Design the cap that closes the cable opening in the turning body of a small robot arm, 1,500 a year. The opening is 70 mm across. Round it lies a flat seat 111 mm in diameter, sunk 2 mm below the top of the body, with sixteen M5 screws on a 100 mm circle, the first 11.25° off the forward line. These screws hold the whole arm to its base reducer, and their heads will bear on the cap with about 6 kN each. A rubber grommet for a 30 mm hole brings the cables up the centre; its lip is 38 mm across. Coolant collects on the body's top and must not reach the cables' way down.

The cap is clamped under the screws that carry the arm, so it must not creep; a plastic one would let them slacken. I take 5 mm mild steel, laser-cut to 110.6 mm with a 30 mm centre hole, then drilled and painted.

The thickness also deals with water. In a seat 2 mm deep the cap stands 3 mm proud of the body, so the grommet sits above any puddle.

The seal has to lie inside the screws, otherwise water gets in through their holes. An 86 x 2 mm O-ring fits between the 70 mm opening and the screw circle. Its groove, milled in the underside, runs from 85.3 to 90.7 mm in diameter and is 1.56 mm deep, which squeezes the cord by 22%. That leaves 1.9 mm of metal between the groove and the 5.5 mm screw holes. The whole underside, groove included, and the screw seats on top stay free of paint, which would creep under the screws as plastic does. A film of grease keeps the bare underside from rusting.

The model, in build123d:

```python
"""Cable cap. It shuts the turning body's cable hole on an O-ring inside the sixteen screws, and holds the grommet above the body's top, so that water runs off. Its underside is z = 0, and forward is +x."""

import math
from dataclasses import dataclass
from build123d import *

DRAFT = 1.1
PITCH = {3: 0.5, 4: 0.7, 5: 0.8, 6: 1, 8: 1.25, 12: 1, 25: 1.5}
CLEARANCE = {3: 3.4, 4: 4.5, 5: 5.5, 6: 6.6, 8: 9, 12: 13.5}
DRILL_POINT = 140


@dataclass(frozen=True)
class Reducer:
    case_d: float                   # flexspline flange and outer race
    case_t: float
    case_circle: float
    ring_d: float                   # circular spline and inner race
    length: float
    ring_circle: float
    ring_screws: int
    screw: int
    spline_d: float
    case_seal: tuple                # O-rings: bore, cord
    ring_seal: tuple

    @property
    def dowel(self):
        return 2 * self.screw + 2


SIZE_32 = Reducer(142, 26, 132, 110, 44, 100, 16, 5, 81, (110, 2), (86, 2))
GROMMET_HOLE = 30
CABLE_CAP = (110.6, 5)              # the black disc under the sixteen screws


def level(z, x=0, y=0, way=1):
    return Plane((x, y, z), (1, 0, 0), (0, 0, way))


def polar(r, angle):
    return r * math.cos(math.radians(angle)), r * math.sin(math.radians(angle))


def circle_of(d, count, start=0):
    return [polar(d / 2, start + 360 * k / count) for k in range(count)]


def lean(length, angle=DRAFT):
    return length * math.tan(math.radians(angle))


def ring_points(r):
    return circle_of(r.ring_circle, r.ring_screws, 180 / r.ring_screws)


def outline(plane, points, radius=0):
    """A polygon on a plane, with rounded corners."""
    area = sum(a[0] * b[1] - a[1] * b[0] for a, b in zip(points, [*points[1:], points[0]]))
    with BuildSketch(plane) as sketch:
        Polygon(*(points if area > 0 else points[::-1]), align=None)
        if radius:
            fillet(sketch.vertices(), radius)
    return sketch.sketch


def turned(profile, plane=Plane.XY, mode=Mode.ADD, radius=0):
    """Revolves (radius, height) points about the plane's normal."""
    section = outline(Plane(plane.origin, plane.x_dir, -plane.y_dir), profile, radius)
    return revolve(section, Axis(plane.origin, plane.z_dir), mode=mode)


def tube(d, bore, z0, z1, plane=Plane.XY, mode=Mode.ADD):
    return turned([(bore / 2, z0), (d / 2, z0), (d / 2, z1), (bore / 2, z1)], plane, mode)


@dataclass
class Holes:
    """Drilled, tapped or reamed from a face; the plane's normal points out of it."""
    plane: Plane
    points: list
    d: float
    depth: float
    tapped: bool = False
    blind: bool = False
    counterbore: tuple = None
    reamed: bool = False

    @property
    def drill_d(self):
        return round(self.d - PITCH[self.d] + 0.01, 1) if self.tapped else round(self.d - 0.2, 1) if self.reamed else self.d

    @property
    def drill_depth(self):
        return self.depth + self.blind * (2.5 * PITCH[self.d] if self.tapped else 1 if self.reamed else 0)

    def places(self, lift=0):
        return [self.plane.location * Pos(u, v, lift) for u, v in self.points]

    def cutters(self):
        r, core = self.d / 2, self.drill_d / 2
        mouth = [(r, 1)]
        if self.counterbore:
            wide, deep = self.counterbore
            mouth = [(wide / 2, 1), (wide / 2, -deep), (r, -deep)]
        run_out = [(core, -self.depth), (core, -self.drill_depth)] if self.drill_depth > self.depth else []
        tip = self.drill_depth + self.blind * lean(core, 90 - DRILL_POINT / 2)
        with BuildPart() as cutter:
            turned([(0, 1), *mouth, (r, -self.depth), *run_out, (0, -tip)])
        return [cutter.part.moved(place) for place in self.places()]


def machine(features):
    for feature in features.values():
        add(feature.cutters(), mode=Mode.SUBTRACT)


def bolt_holes(plane, points, screw, depth, counterbore=None):
    return Holes(plane, points, CLEARANCE[screw], depth, counterbore=counterbore)


CAP_SEAL = SIZE_32.ring_seal
CABLE_CAP_CUTS = {"screw holes": bolt_holes(level(0, way=-1), ring_points(SIZE_32), SIZE_32.screw, CABLE_CAP[1])}


def groove_sizes(seal):
    """Outside, inside and depth of a face groove that squeezes an O-ring by 22%."""
    bore, cord = seal
    return bore + 2.35 * cord, bore - 0.35 * cord, 0.78 * cord


def seal_groove(seal, z, way):
    outside, inside, depth = groove_sizes(seal)
    tube(outside, inside, z, z + way * depth, mode=Mode.SUBTRACT)


d, t = CABLE_CAP
with BuildPart() as cap:
    tube(d, GROMMET_HOLE, 0, t)
    seal_groove(CAP_SEAL, 0, 1)
    machine(CABLE_CAP_CUTS)

result = cap.part
```
